Design the rear half of a small camera pod that stands on the nose of a robotic mower. Measure from the joint plane between the pod's halves (rearward positive), the middle, and the floor of the shell's pocket below.

- Front half: its rim at the joint plane is 106 mm wide and runs from 12 to 53 mm above the floor, with cut corners. It has two screw bosses for 2.9 × 9.5 mm screws, at ±40 mm and 30 mm high.
- Camera: its 1 mm mounting strip lies just behind the joint plane and is clamped by those two screws.
- Shell pocket: 48 mm wide, ending 24.5 mm behind the joint plane. Two 3.9 × 13 mm screws come up through its 3 mm floor at ±12 mm, 11 mm back.
- The camera's plug is 14 mm across and needs a 15 mm passage between these screws.
- Outdoors, unpainted, brushed by twigs. Yearly need: 10,000.

Two jobs meet here: closing the pod behind the camera, and standing on the shell. One moulding in ASA does both, since ASA keeps its colour outdoors.

The upper part is a bowl with a 2.2 mm wall. It matches the front half's 106 × 41 mm rim and narrows to 94 × 23 mm at its closed end, 28 mm back. This taper is also the draft by which it leaves the mould.

The foot is 44 × 23 mm with a 2.4 mm wall, and fits the pocket with 2 mm to spare on each side. It holds two bosses for the screws from below. Between them runs a passage for the plug, 15.6 mm at its mouth. Its draft narrows it to 15.1 mm in the bowl's floor, where the brief asks for 15 mm; a mouth of 15.3 mm would leave only 14.8 mm there. A slide from below forms the inside of the foot.

The closing screws sit in two deep wells from the rear. Each well ends in a 2 mm floor, which presses the camera's strip against the front half, so the camera needs no screws of its own. The wells also set the closed end's lower edge, 23 mm above the pocket's floor: this leaves a wall of 1.7 mm between each well and the bowl's lower corner. With that edge 3 mm higher, each well would break through the corner over its last 1.6 mm. The pilot holes in the foot end 15 mm above the pocket's floor, which is 5 mm beyond the screws' tips and still clear of the bowl. A small fin stands on each side.

The part in CadQuery (millimetres):

```python
"""Pod housing. The joint plane is at y = -171, with y pointing rearward, and the floor of the shell's pocket is at z = 231."""

import math
import cadquery as cq

WALL = 3
SCREW = dict(length=13, boss=8.5, pilot=3.1)
SMALL = dict(clear=3.3)
POD_Y, POD_FLOOR, POD_Z, FOOT_HALF, FOOT_BACK = (-190, -171, -143), 231, 259, 22, -148
POD = [(47, 245, 273, 8), (53, 243, 284, 15), (47, 254, 277, 7)]  # half width, bottom, top and corner at each POD_Y
POD_HOLE = 15
POD_FOOT_SCREWS = cq.Workplane("XY", origin=(0, -160, POD_FLOOR - WALL)).pushPoints([(12, 0), (-12, 0)])
POD_SCREWS = cq.Workplane("ZX", origin=(0, POD_Y[1] + 3, POD_Z + 2)).pushPoints([(0, 40), (0, -40)])


def slope(degrees):
    return math.tan(math.radians(degrees))


def cones(places, d, z0, z1, draft):
    """Round posts of diameter d at z0 that narrow by their draft toward z1."""
    post = cq.Solid.makeCone(d / 2, d / 2 - (z1 - z0) * slope(draft), z1 - z0, pnt=cq.Vector(0, 0, z0))
    return places.eachpoint(lambda loc: post.moved(loc), True)


def whole(half):
    """A closed outline from its half at positive x."""
    return half + [(-x, y) for x, y in half[::-1]]


def grown(points, by):
    """A closed, anticlockwise outline moved outward."""
    points = [cq.Vector(x, y, 0) for x, y in points]
    outs = [(b - a).cross(cq.Vector(0, 0, 1)).normalized() for a, b in zip(points, points[1:] + points[:1])]
    return [p + (m + n) * (by / (1 + m.dot(n))) for p, m, n in zip(points, outs[-1:] + outs, outs)]


def pod_rim(k, inset=0, shift=0):
    half, low, high, corner = POD[k]
    points = whole([(half - corner, low), (half, low + corner * 0.9), (half, high - corner * 0.8), (half - corner, high)])
    rim = cq.Wire.makePolygon(grown(points, -inset), close=True)
    rim = rim.fillet2D(3 - inset * 0.6, rim.Vertices())
    return rim.moved(cq.Plane.named("XZ", (0, POD_Y[k] + shift, 0)).location)


def pod_body(inset=0):
    """The housing, from its closed end to the seam."""
    rims = [pod_rim(2, inset * 0.75, -inset), pod_rim(1, inset * 1.05 + 0.02, 1.4), pod_rim(1, inset * 1.05)]
    return cq.Workplane(obj=cq.Solid.makeLoft(rims, True))


def pod_foot(inset=0):
    front, back = POD_Y[1] + inset, FOOT_BACK - inset
    points = [(-FOOT_HALF + inset, front), (FOOT_HALF - inset, front), (FOOT_HALF - 1 - inset, back), (-FOOT_HALF + 1 + inset, back)]
    bottom = POD_FLOOR - inset
    return cq.Workplane("XY", origin=(0, 0, bottom)).polyline(points).close().extrude(270 - bottom, taper=1 if inset else 0)


# a small fin on each side
fins = (
    cq.Workplane("ZX", origin=(0, POD_Y[1], POD_Z + 10))
    .pushPoints([(0, POD[1][0] - 2.5), (0, 2.5 - POD[1][0])])
    .rect(2.4, 9)
    .extrude(22, taper=1)
)

housing = (
    pod_foot()
    .cut(pod_foot(2.4))
    .union(cones(POD_FOOT_SCREWS, SCREW["boss"], WALL, WALL + 30, -1))
    .union(fins)
    .cut(pod_body(1))
    .union(pod_body().cut(pod_body(2.2)))
    .cut(cones(POD_FOOT_SCREWS, SCREW["pilot"], WALL - 0.5, SCREW["length"] + 5, 0.6))  # they end below the bowl
    .cut(cones(cq.Workplane("XY", origin=(0, -160, POD_FLOOR)), POD_HOLE + 0.6, 0, 28, 0.6))  # still over POD_HOLE in the bowl's floor
)

# Wells for the two screws that close the pod
housing = (
    housing.union(pod_body(1).intersect(cones(POD_SCREWS, 9.6, -2, 30, -1)))
    .cut(cones(POD_SCREWS, 6.2, 0, 30, -1))
    .cut(POD_SCREWS.circle(SMALL["clear"] / 2).extrude(2.5, both=True))
)

result = housing
```
